Design the hand lever of an over-centre latch on a storage jar. The origin is its pivot axis; x points away from the jar, z up, y along the axis.

- **Pivot:** two fixed wire eyes, 1.85 mm inside radius, from y ±6.85 to ±9.15. The lever may slide 3 mm sideways when slack and must not drop out.
- **Catch loop:** two 2.3 mm pins pointing inward to y ±6.3, from legs whose inner faces are at ±13.15. Shut, their axis is at x -7.1, z -11.0.
- **Jar:** axis at x -55; radius 44.6 mm at z -11 and 48.5 at z -50. The lever stops against it.

Shut, the loop pulls up with 80 N along a line 6.3 mm inside the pivot; the peak is 300 N. Opening should start below 20 N, with a fingertip behind the handle. Keep within x +10 when shut. The kitchen is wet; 200,000 a year.

Two pivots and a handle fit in a single wire: 2.3 mm stainless spring wire (301), bent on a CNC former. It springs apart for fitting, so the pivots need no rivets.

The pivot pins turn inward and end at y ±2.5. Slid 3 mm sideways, a pin still reaches 1.3 mm past its eye. At the peak each pin carries 150 N, 3.5 mm from its arm: 150 x 3.5 / 1.19 = 440 MPa.

Each arm runs 13.3 mm down into a coil of 325°, 1.85 mm inside radius, that takes the loop's pin. The 3 mm pitch lets the 2.3 mm wire pass itself. The two coils are of opposite hand, and they are also what rests on the jar.

The handle ends 46 mm from the pivot, so opening starts at 80 x 6.3 / 46 = 11 N. It splays 35° from the arms, which leaves about 6 mm behind the 16 mm wide finger loop.

The model, in FreeCAD:

```python
"""Lever, drawn with its arms straight down from the pivot; shut, it is turned 18.5 degrees about y, coils and handle toward the jar."""

import FreeCAD as App
import Part
from FreeCAD import Vector
from math import cos, radians, sin, tan

WIRE, CURL = 2.3, 3  # diameter; centre-line radius of the coils
BEND = 3.5  # corners: one wire diameter inside, for spring wire
RUN = 5  # from each coil to the handle's first corner
END_CHAMFER = 0.3
EYE_Y = 8
ARM, PITCH = 13.3, 3
HANDLE, WAIST_Y, TIP, TIP_Y, TIP_ROUND = 23, 5, 13.5, 9, 6.5
SPLAY, TIP_BACK = 35, 24  # degrees from arm to handle, and from handle to tip
PIVOT_PIN = 9  # each pin still spans its eye with the lever pushed right to one side
ACROSS, UP = Vector(0, 1, 0), Vector(0, 0, 1)
ARM_Y = EYE_Y + BEND  # the eyes bear on the straight part of the pins


def way(angle):
    """Unit vector in the XZ plane, so many degrees from +x toward +z."""
    return Vector(cos(radians(angle)), 0, sin(radians(angle)))


def rounded(points, radius):
    """Edges of an open polyline, each corner rounded to the radius."""
    edges, start = [], points[0]
    for before, corner, after in zip(points, points[1:], points[2:]):
        back = (before - corner).normalize()
        ahead = (after - corner).normalize()
        half = back.getAngle(ahead) / 2
        first = corner + back * (radius / tan(half))
        middle = corner + (back + ahead).normalize() * (radius / sin(half) - radius)
        last = corner + ahead * (radius / tan(half))
        edges.append(Part.LineSegment(start, first).toShape())
        edges.append(Part.Arc(first, middle, last).toShape())
        start = last
    edges.append(Part.LineSegment(start, points[-1]).toShape())
    return edges


def lever_path():
    """On one side a pivot pin, an arm and a coil for the catch loop; then half the handle with its round finger loop."""
    centre, wrap = Vector(-CURL, ARM_Y, -ARM), 360 - SPLAY
    turn = [
        centre + way(-angle) * CURL - ACROSS * (PITCH * angle / 360)
        for angle in (wrap * k / 12 for k in range(13))
    ]
    along = way(SPLAY - 90)
    arm = rounded(
        [Vector(0, ARM_Y - PIVOT_PIN, 0), Vector(0, ARM_Y, 0), turn[0]], BEND
    )
    coil = Part.BSplineCurve()
    coil.interpolate(Points=turn, InitialTangent=UP * -1, FinalTangent=along)
    waist = turn[-1] + along * HANDLE + ACROSS * (WAIST_Y - turn[-1].y)
    tip = waist + way(SPLAY - TIP_BACK - 90) * TIP + ACROSS * (TIP_Y - WAIST_Y)
    handle = rounded(
        [turn[-1], turn[-1] + along * RUN, waist, tip, tip - ACROSS * TIP_Y],
        TIP_ROUND,
    )
    return Part.Wire([*arm, coil.toShape(), *handle])


path = lever_path()
chamfered = True

profile = Part.Wire(
    Part.Circle(Vector(0, ARM_Y - PIVOT_PIN, 0), ACROSS, WIRE / 2).toShape()
)
side = path.makePipeShell([profile], True, False, 1)
wire = side.fuse(side.mirror(Vector(0, 0, 0), ACROSS))
if chamfered:
    ends = [face for face in wire.Faces if isinstance(face.Surface, Part.Plane)]
    wire = wire.makeChamfer(END_CHAMFER, [edge for face in ends for edge in face.Edges])

result = wire
Part.show(result)
```
